Design the lower half of the housing for a drone's satellite and compass module, 25 a year, for outdoor use. Heights count from the housing's underside. A 5 mm post enters from below and ends at -1 mm, with a 1.5 mm cross pin at -4.5 mm that fixes the heading. The module is 36 mm square and 3 mm thick at its edge, with one corner cut off by 6 mm, and it must fit one way only. Its 2.5 mm lead comes up beside the post, 12 mm from the centre toward the drone's nose, and has a six-pole plug at its far end. A 72 mm dome closes the top at 7 mm. Its three screw pillars, 5.6 mm across, stand on a 27 mm radius and reach down to 3.6 mm; they take 2.2 mm thread-forming screws from below. The module weighs 18 g, sees 3 g and is held down by double-sided foam tape.

The part combines a socket, a keyed seat and a thin shell, and only 25 are made a year. I print it in PA12 powder, which needs no mould and is neither magnetic nor conducting.

- The socket is 5.3 mm across and 10 mm deep, inside a 9 mm boss that flares into the floor. The bond line is 0.15 mm all round, and a 1.6 mm cross hole takes the heading pin.
- The floor and the outer wall are 1.6 mm thick.
- A rim 2 mm high follows the module's outline with 0.2 mm of play. Its cut corner prevents a wrong fit.
- Three bosses rise to 3.6 mm to meet the dome's pillars. Recesses from below take the screw heads and leave 2 mm under each.
- A 4.4 mm hole lets the lead in. The plug is too wide for it, so the contacts are pushed into the plug's housing once the lead is through.

The cross pin also goes in with the housing half a turn out, and the compass would then read 180° wrong. Glue the housing on with the lead's hole toward the drone's nose.

A 6 mm hole outside the rim, 25 mm from the centre on the lead's side, drains the floor. Without it, water that creeps in at the dome's joint would stand up to 2 mm deep outside the rim, then run over it onto the module. With the floor's thickness, 3.6 mm of water would have to stand over the hole's lower edge before the rim overflows. Surface tension can hold about 3 mm in a 6 mm hole, but about 9 mm in a 3 mm one, which might not drain. So about 1.4 mm of water can stay on the floor, 0.6 mm below the rim's top.

The model, in FreeCAD:

```python
"""Antenna base."""

import FreeCAD as App
import Part
from FreeCAD import Vector
from math import cos, pi, radians, sin, tan

GLUE = 0.1  # room for glue round the cross pin, on the diameter
BOND = 0.15  # bond line in a printed socket, on the radius
PLATE_T = 2
ROOF_Z = 14
TOP_Z = ROOF_Z + PLATE_T
MAST_D = 5
MAST_L = 115
FOOT_FLOOR = 9
ANTENNA_D = 72
ANTENNA_Z = 143
ANTENNA_BASE_H = 7
MAST_LEAD_X = -12
DRAIN_X, DRAIN_D = -25, 6  # outside the module's rim; surface tension could close a smaller hole
ANTENNA_SCREW_R, ANTENNA_SEAT_Z, ANTENNA_JOINT_Z = 27, 1.6, 3.6
MAST_PIN_D = 1.5
MAST_PIN_ZS = (3.5, MAST_L - 3.5)
MODULE_W, MODULE_KEY, MODULE_PLAY, MODULE_RIM = 36, 6, 0.2, 1.2


def turned(*profile):
    """A solid of revolution about z through (radius, z) corners."""
    points = [Vector(x, 0, z) for x, z in profile]
    face = Part.Face(Part.makePolygon(points + points[:1]))
    return face.revolve(Vector(0, 0, 0), Vector(0, 0, 1), 360)


def module_block(height, margin=0):
    """A square block with one corner cut off, which keys it."""
    h = MODULE_W / 2 + margin
    key = MODULE_KEY + 2 * margin * tan(pi / 8) / 2**0.5
    corners = [(-h, -h), (h, -h), (h, h - key), (h - key, h), (-h, h), (-h, -h)]
    face = Part.Face(Part.makePolygon([Vector(x, y, 0) for x, y in corners]))
    block = face.extrude(Vector(0, 0, height))
    upright = [e for e in block.Edges if abs(e.CenterOfMass.z - height / 2) < 0.01]
    return block.makeFillet(3 + margin, upright)


r, socket = ANTENNA_D / 2, MAST_D / 2 + BOND
roof = TOP_Z + PLATE_T + FOOT_FLOOR + MAST_L - ANTENNA_Z
base = turned((0, roof), (socket, roof), (socket, -10.5), (socket + 0.5, -11), (4.5, -11), (4.5, -3), (8, 0), (r - 4, 0), (r, 3), (r, ANTENNA_BASE_H), (r - 1.6, ANTENNA_BASE_H), (r - 1.6, 3.8), (r - 4.6, 1.6), (0, 1.6))

bosses, holes = [], []
for angle in (0, 120, 240):
    a = radians(angle)
    pos = Vector(ANTENNA_SCREW_R * cos(a), ANTENNA_SCREW_R * sin(a), 0)
    bosses.append(Part.makeCylinder(3.4, ANTENNA_JOINT_Z, pos))
    holes.append(Part.makeCylinder(1.25, ANTENNA_JOINT_Z, pos))
    holes.append(Part.makeCylinder(2.3, ANTENNA_SEAT_Z, pos))

rim = module_block(2, MODULE_PLAY + MODULE_RIM).cut(module_block(2, MODULE_PLAY))
rim.translate(Vector(0, 0, ANTENNA_SEAT_Z))
base = base.multiFuse(bosses + [rim]).removeSplitter()

holes.append(Part.makeCylinder(2.2, 6, Vector(MAST_LEAD_X, 0, -3)))
holes.append(Part.makeCylinder(DRAIN_D / 2, 6, Vector(DRAIN_X, 0, -3)))
pin_z = roof - MAST_L + MAST_PIN_ZS[1]
holes.append(Part.makeCylinder((MAST_PIN_D + GLUE) / 2, 12, Vector(0, -6, pin_z), Vector(0, 1, 0)))
for hole in holes:
    base = base.cut(hole)

result = base.removeSplitter()
Part.show(result)
```
